A copper knife, 100 mm long and 16 mm wide, floats in a window through a 38 mm plastic rotor and must press on fixed contacts near both its ends with about 40 N each. The spring that does this lies between the knife's back and the window's outer wall. With the switch closed that space is 3.5 mm high; when it opens, the knife drops 0.3 mm away. The window is 16.2 mm wide, and a nub 3 mm across and 0.7 mm high stands on its wall, at the rotor's axis, to locate the spring. Beyond the rotor nothing backs the spring up. It works for 8,000 switching cycles in warm, greasy air beside an occasional arc. Each switch has six, so 120,000 a year.

One bowed leaf can load both ends of the knife from a single support in the middle. I use hard 301 stainless strip, 0.8 mm thick, which needs no plating in warm air, and stamp and form it.

The strip is 15 mm wide to slide into the window, and 50 mm long, so its tips press outside the rotor, nearer the contacts. As it sits, the bow rises 2.7 mm, which with the strip's thickness fills the 3.5 mm. A spring formed to that shape would not press at all. So I form it 0.9 mm higher, to a free bow of 3.6 mm, which is how the model shows it, and the difference gives the force: 41 N x (20 mm)³ / (3 x 193,000 MPa x 0.64 mm⁴) is about 0.9 mm.

A 3.2 mm hole snaps over the nub. That is also the weakest section: 41 N x 20 mm / 1.26 mm³ is about 650 MPa, well inside what hard-rolled 301 carries. Bends have a 6.5 mm inside radius, eight times the thickness, and the corners of the tips are rounded.

The model, in CadQuery:

```python
"""Contact spring, free, as it is formed. The closed switch presses its bow 0.9 mm flatter."""

import cadquery as cq

BAR_T = 3
KNIFE_T = 3
KNIFE_ROOM = 8  # outer wall of a knife's window
NUB_HOLE = 3.2
LEAF_T = 0.8
LEAF_W = 15
LEAF_R = 6.5
LEAF_PRESS = 0.9  # flattened so far in the closed switch, for about 41 N at each end
LEAF_BOW = KNIFE_ROOM - BAR_T / 2 - KNIFE_T - LEAF_T + LEAF_PRESS
LEAF = [(-25, 0), (-21, 0), (-5, LEAF_BOW), (5, LEAF_BOW), (21, 0), (25, 0)]


def bent(line, thickness, radius, width):
    """A strip bent along its middle line, given as (y, z) corners."""
    corners = [cq.Vector(0, y, z) for y, z in line]
    path = cq.Wire.makePolygon(corners).fillet(radius + thickness / 2)
    return (
        cq.Workplane("XZ", origin=(0, line[0][0], 0))
        .rect(width, thickness)
        .sweep(path)
    )


leaf = (
    bent(LEAF, LEAF_T, LEAF_R, LEAF_W)
    .edges("(<Y or >Y) and |Z")
    .fillet(2 * LEAF_T)
    .faces(">Z")
    .workplane(origin=(0, 0, 0))
    .hole(NUB_HOLE)
)

result = leaf
```
